We need the piece that joins a painting tool to a robot's wrist; 100 a year. Heights count from the foot of the wrist's spigot, which is 112 mm across and 12 high, with eight M5 threads in its end on a 96 mm circle and an 84 mm hose opening.

At 41.5 mm a plastic spacer seats on your front end. Its pilot, 105.8 mm across, reaches 7.5 mm back into you, and its screw heads reach back to 28 mm. An M122 x 1.5 ring nut, whose rear edge lies at 31.5, pulls it on. The spacer must fit one way only: it has 3.1 mm holes, 2.8 deep, on radius 56.5 at 0, 90, 180 and 260 degrees, and a 6.3 mm through hole on radius 47.7 at 112.5.

The tool loads you with 330 N and 100 N m. Stay within 145 mm across. The booth is wet.

The load goes from a screw circle into a large thread, so I turn one ring from aluminium tube and anodise it: light, stiff and safe in a wet booth.

The rear recess takes the spigot, 112 x 12 mm. An 8 mm web in front of it carries the eight screws. The worst one sees 2 × 100,000 / (8 × 48) + 330 / 8 = 560 N, about 40 MPa in an M5. In front of the web the bore opens to 106 mm, which takes the spacer's pilot and clears the 8.5 mm screw heads. These end at 25 mm, 3 mm short of the spacer's.

The M122 x 1.5 thread runs from the front end back to a relief at 33.7 mm. Four reamed 3 mm holes in the end face take the short dowels. A reamed 6 mm hole through the web takes the long pin. A radial M5 hole lets a set screw bear on the spigot. The outside is 131 mm.

The model, in FreeCAD:

```python
"""Robot adapter."""

import math
import FreeCAD as App
import Part
from FreeCAD import Vector

DOWN = Vector(0, 0, -1)
POINT = math.tan(math.radians(31))  # height of a 118 degree drill point, per mm of radius


def thread_points(d, pitch, start, shoulder):
    """A male thread about a piece's axis, from its free end to a shoulder, with a relief of two pitches."""
    r = d / 2
    end = shoulder - math.copysign(2 * pitch, shoulder - start)
    relief, lead = r - 0.75 * pitch, 0.7 * pitch
    return [(r, start, -lead), (r, end), (relief, end), (relief, shoulder)]


def polar(r, angle, z=0.0):
    return Vector(r * math.cos(math.radians(angle)), r * math.sin(math.radians(angle)), z)


def spaced(count, first=0):
    return [first + 360 * k / count for k in range(count)]


def reamed(at, along, d, depth):
    """A dowel's hole; the reamer stops 0.5 short of the drill's cone, and the dowel stops there too."""
    r = d / 2
    bore = Part.makeCylinder(r, depth + 0.5, at, along)
    tip = Part.makeCone(r, 0, r * POINT, at + along * (depth + 0.5), along)
    return bore.fuse(tip)


def section(points):
    """Half a turned piece from (r, z) corners; a negative third number chamfers the corner."""
    corners = [Vector(p[0], 0, p[1]) for p in points]
    outline = []
    for i, p in enumerate(points):
        corner = corners[i]
        if len(p) == 3:
            for other in (corners[i - 1], corners[(i + 1) % len(corners)]):
                outline.append(corner + (other - corner).normalize() * -p[2])
        else:
            outline.append(corner)
    return Part.Face(Part.makePolygon(outline + outline[:1]))


M5 = 5
BASE_R, HOSE_WAY_R = 65.5, 42
ADAPTER_TURN = -46
WRIST_R, WRIST_DEPTH, WRIST_SCREW_R, WRIST_SCREWS, WRIST_WEB = 56, 12, 48, 8, 8
ADAPTER_H, ADAPTER_SHOULDER, ADAPTER_BORE_R, WAIST_R, SET_SCREW_Z = 41.5, 30.7, 53, 63.7, 7.5
KEY_D = 3
KEY_R = 56.5
KEY_SEAT = 5.5
KEY_ANGLES = (0, 90, 180, 260)
LONG_KEY = (47.7, 112.5)
LONG_KEY_D = 6
ADAPTER_THREAD = thread_points(122, 1.5, ADAPTER_H, ADAPTER_SHOULDER)
ADAPTER = [
    (WRIST_R, 0, -0.5), (BASE_R, 0, -2), (BASE_R, 16.5), (WAIST_R, 20), (WAIST_R, 25), (BASE_R, 29.5), (BASE_R, ADAPTER_SHOULDER, -0.8),
    *ADAPTER_THREAD[::-1], (ADAPTER_BORE_R, ADAPTER_H, -0.5), (ADAPTER_BORE_R, WRIST_DEPTH + WRIST_WEB),
    (HOSE_WAY_R, WRIST_DEPTH + WRIST_WEB, -1), (HOSE_WAY_R, WRIST_DEPTH, -1), (WRIST_R, WRIST_DEPTH),
]
ADAPTER_HOLES = [
    *(Part.makeCylinder(5.5 / 2, WRIST_WEB, polar(WRIST_SCREW_R, angle, WRIST_DEPTH + WRIST_WEB), DOWN) for angle in spaced(WRIST_SCREWS)),
    *(reamed(polar(KEY_R, angle, ADAPTER_H), DOWN, KEY_D, KEY_SEAT) for angle in KEY_ANGLES),
    Part.makeCylinder(LONG_KEY_D / 2, WRIST_WEB, polar(*LONG_KEY, WRIST_DEPTH + WRIST_WEB), DOWN),
    # the set screw's hole starts 1 outside the wall and ends 0.5 inside the wrist's recess
    Part.makeCylinder(M5 / 2, 1 + BASE_R - WRIST_R + 0.5, polar(BASE_R + 1, ADAPTER_TURN, SET_SCREW_Z), polar(-1, ADAPTER_TURN)),
]

piece = section(ADAPTER).revolve(Vector(0, 0, 0), Vector(0, 0, 1), 360)
result = piece.cut(ADAPTER_HOLES)
Part.show(result)
```
